Each axle of a field robot is a 60 mm square steel tube, with 2 mm walls and 4 mm corner radii, that lies flat against the underside of the body. This part ties the tube to the body.

1. It is joined for good to the tube's vertical side, with its top level with the tube's top.
2. An M8 bolt goes up through it into the body, 15 mm out from the tube's side.
3. The bolt's head, 13 mm across, needs a flat seat.
4. Wheel torque and bumps pull the lug away from the body with up to 1,500 N at the bolt.
5. The finished axle is painted and runs in mud.
6. Hands reach past it to plug in cables.
7. Eight per robot, 320 a year.

The pull acts 15 mm from the tube, so the root of the lug is the loaded section. At 60 mm wide and 6 mm thick it sees 1,500 × 15 / (60 × 6² / 6) = 63 MPa, well within S235. The width also spreads the weld along the tube's thin wall.

Mild steel welds to the tube and takes the same paint. The tube's rounded corner leaves a groove behind the top 4 mm of the lug's edge, which the weld fills.

The lug reaches out 28 mm, which puts 13 mm of metal beyond the bolt's centre. Both outer corners are rounded to 20 mm, since they carry nothing and hands pass there. The blank is laser-cut with its 9 mm hole and tumbled to take off the sharp edges before welding.

The part in OpenSCAD (millimetres):

```openscad
// Beam lug.

$fn = 96;

BEAM = 60;
BEAM_LUG = [60, 28, 6];
BEAM_BOLT_PITCH = 90;
CLEAR_8 = 9;
CORNER_R = 20;
eps = 0.01;

// A round bore from z0 to z1, open at both ends.
module bore(d, z0, z1, at = [0, 0]) {
    translate([at[0], at[1], z0 - eps])
        cylinder(d = d, h = z1 - z0 + 2 * eps);
}

// The plate's outline: square corners at y = 0, round ones at the far side.
module outline() {
    intersection() {
        translate([-BEAM_LUG[0] / 2, 0])
            square([BEAM_LUG[0], BEAM_LUG[1]]);
        hull()
            for (x = [-1, 1], y = [-CORNER_R, BEAM_LUG[1] - CORNER_R])
                translate([x * (BEAM_LUG[0] / 2 - CORNER_R), y])
                    circle(r = CORNER_R);
    }
}

module lug() {
    difference() {
        linear_extrude(height = BEAM_LUG[2])
            outline();
        bore(CLEAR_8, 0, BEAM_LUG[2], [0, (BEAM_BOLT_PITCH - BEAM) / 2]);
    }
}

lug();
```
